The front wall of an oven housing joins the cooking chamber to the outer shell and takes the door's catch. Positions are across from the housing's right wall and up from its base. A gasket channel, 10 mm wide with 1 mm walls, is welded behind it round a clear mouth of 560 x 507 mm centred at (360, 336.5); the gasket's foot must catch there. The base has sides 75 mm high. The housing is 1,120 mm wide over its 1.5 mm side panels, and its lid lies at 686.5 mm. A door track butts against the back, 3 to 54 mm across and from 628 mm up, with screws at (13, 632) and (43.6, 632). All the sheet's screws are 4.2 mm tapping screws. A control column stands on the front, screwed on from behind at 862 and 1,107 mm across, 178 and 518 mm up; its screen's cables pass a grommet for a 20 mm hole at (985, 458). A partition behind is screwed on at (884, 128) and (884, 572). The left panel's screws sit 15 mm back from the front face, 128 and 572 mm up; the lid's sit 15 mm back, 200 and 760 mm across. The M10 catch sits at (798, 306) and takes about 850 N when the door is slammed; an M14 door switch sits at (820, 652). It meets steam and detergent; 800 a year.

Steam, detergent and welds to the chamber call for 304 stainless. One laser-cut sheet of 1.5 mm, folded back 25 mm at both sides and the top, gives a stiff frame and flanges for the panels and lid.

The mouth is cut 576 x 523 mm, 8 mm outside the clear opening on every side. The channel's hollow reaches 9 mm, so 1 mm of frame stands over it, and the gasket's foot catches behind that edge. The side flanges start at 76 mm, just above the base's sides. The right one ends at 625 mm, since the track's end needs the corner above.

The catch hole is 11 mm and the switch hole 14.5 mm, close to their threads. The track's screws pass 4.8 mm holes.

CAD program (CadQuery, mm):

```python
"""Front frame.

x runs back from the front face, y across from the housing's right wall, and z up
from the floor under the oven, 772 mm below the housing's base.
"""

import math

import cadquery as cq

SKIN = 1.5
CLEAR = 4.8
PILOT = 3.3
WIDTH, BASE_Z, ROOF_Z = 1120, 772, 1460
BASE_SIDE = 75
FLANGE = 25
POST_TOP = 1397
COLUMN_Y = 850
PARTITION_Y = 870
SCREEN_AT = (985, 1230)  # y, z
ROLLER_D = 44
TRACK_Y = 3
TRACK_Z = 1407
TRACK_T = 3
TRACK_PLAY = 0.6
DOOR_W = 845
DOOR_Z = (771, 1449)
SPINDLE_Y = 781
SPINDLE_Z = 1130
LATCH_W = 24
CATCH_DROP = 52
CATCH_NECK = 10
GASKET_BARB = 1
CHANNEL = 10
CHANNEL_T = 1
MOUTH_Y = (80, 640)
MOUTH_Z = (855, 1362)
GLAND_D = 14
SMALL_GROMMET = (14, 20, 24, 2.5)
EAVE_Z = ROOF_Z - SKIN
MOUTH = (sum(MOUTH_Y) / 2, sum(MOUTH_Z) / 2)
TRACK_W = ROLLER_D + TRACK_PLAY + 2 * TRACK_T
TRACK_PORTS = [(y, TRACK_Z - TRACK_T) for y in (TRACK_Y + 10, TRACK_Y + TRACK_W - 10)]
CATCH_AT = (SPINDLE_Y + (LATCH_W + CATCH_NECK) / 2, SPINDLE_Z - CATCH_DROP)
DOOR_SWITCH_AT = (DOOR_W - 25, DOOR_Z[1] - 25)  # in the coolest corner of the frame
POST_SCREW_Z = (900, 1344)
LEFT_SCREWS = [(15, z) for z in POST_SCREW_Z]  # x, z
LID_TOP_SCREWS = [(15, y) for y in (200, 760)]  # x, y
COLUMN_SCREWS = [(y, z) for y in (COLUMN_Y + 12, WIDTH - 13) for z in (950, 1290)]
PARTITION_SCREWS = [(PARTITION_Y + 14, z) for z in POST_SCREW_Z]


def holes(plane, points, d, origin=(0, 0, 0), reach=9):
    return cq.Workplane(plane, origin=origin).pushPoints(points).circle(d / 2).extrude(reach, both=True)


def flange(origin, out, along, bend, run):
    """A flange folded back from the web, with an inside radius of one thickness.

    The bend and the wall start together; the wall may run on towards a corner.
    """
    t = SKIN
    plane = cq.Plane(origin=origin, xDir=out, normal=along)
    s = math.sqrt(0.5)
    corner = (
        cq.Workplane(plane)
        .moveTo(-2 * t, 0)
        .threePointArc((-2 * t + 2 * t * s, 2 * t - 2 * t * s), (0, 2 * t))
        .lineTo(-t, 2 * t)
        .threePointArc((-2 * t + t * s, 2 * t - t * s), (-2 * t, t))
        .close()
        .extrude(bend)
    )
    wall = (
        cq.Workplane(plane)
        .moveTo(-t, 2 * t)
        .lineTo(0, 2 * t)
        .lineTo(0, FLANGE)
        .lineTo(-t, FLANGE)
        .close()
        .extrude(run)
    )
    return corner.union(wall)


# the web, up to the bends
y0, y1 = 3 * SKIN, WIDTH - 3 * SKIN
z1 = EAVE_Z - 2 * SKIN
frame = cq.Workplane("XY", origin=(0, y0, BASE_Z)).box(SKIN, y1 - y0, z1 - BASE_Z, centered=False)

# the side flanges start above the base
side_z = BASE_Z + BASE_SIDE + 1
right = flange((0, SKIN, side_z), (0, -1, 0), (0, 0, 1), POST_TOP - side_z, POST_TOP - side_z)

# the left and top flanges run on to meet at the corner
gap = SKIN + 0.2
left = flange((0, WIDTH - SKIN, side_z), (0, 1, 0), (0, 0, -1), side_z - z1, side_z - (EAVE_Z - gap))
top = flange((0, y0, EAVE_Z), (0, 0, 1), (0, 1, 0), y1 - y0, WIDTH - SKIN - gap - y0)
frame = frame.union(right).union(left).union(top)

window = (
    cq.Workplane("YZ")
    .center(*MOUTH)
    .rect(*[b - a + 2 * (CHANNEL - CHANNEL_T - GASKET_BARB) for a, b in (MOUTH_Y, MOUTH_Z)])
    .extrude(3, both=True)
    .edges("|X")
    .fillet(0.5)
)

result = (
    frame.cut(window)
    .cut(holes("YZ", [CATCH_AT], 11))
    .cut(holes("YZ", [DOOR_SWITCH_AT], GLAND_D + 0.5))
    .cut(holes("YZ", [SCREEN_AT], SMALL_GROMMET[1]))
    .cut(holes("YZ", COLUMN_SCREWS + TRACK_PORTS, CLEAR))
    .cut(holes("YZ", PARTITION_SCREWS, PILOT))
    .cut(holes("XZ", LEFT_SCREWS, PILOT, origin=(0, WIDTH, 0)))
    .cut(holes("XY", LID_TOP_SCREWS, PILOT, origin=(0, 0, ROOF_Z)))
)
```
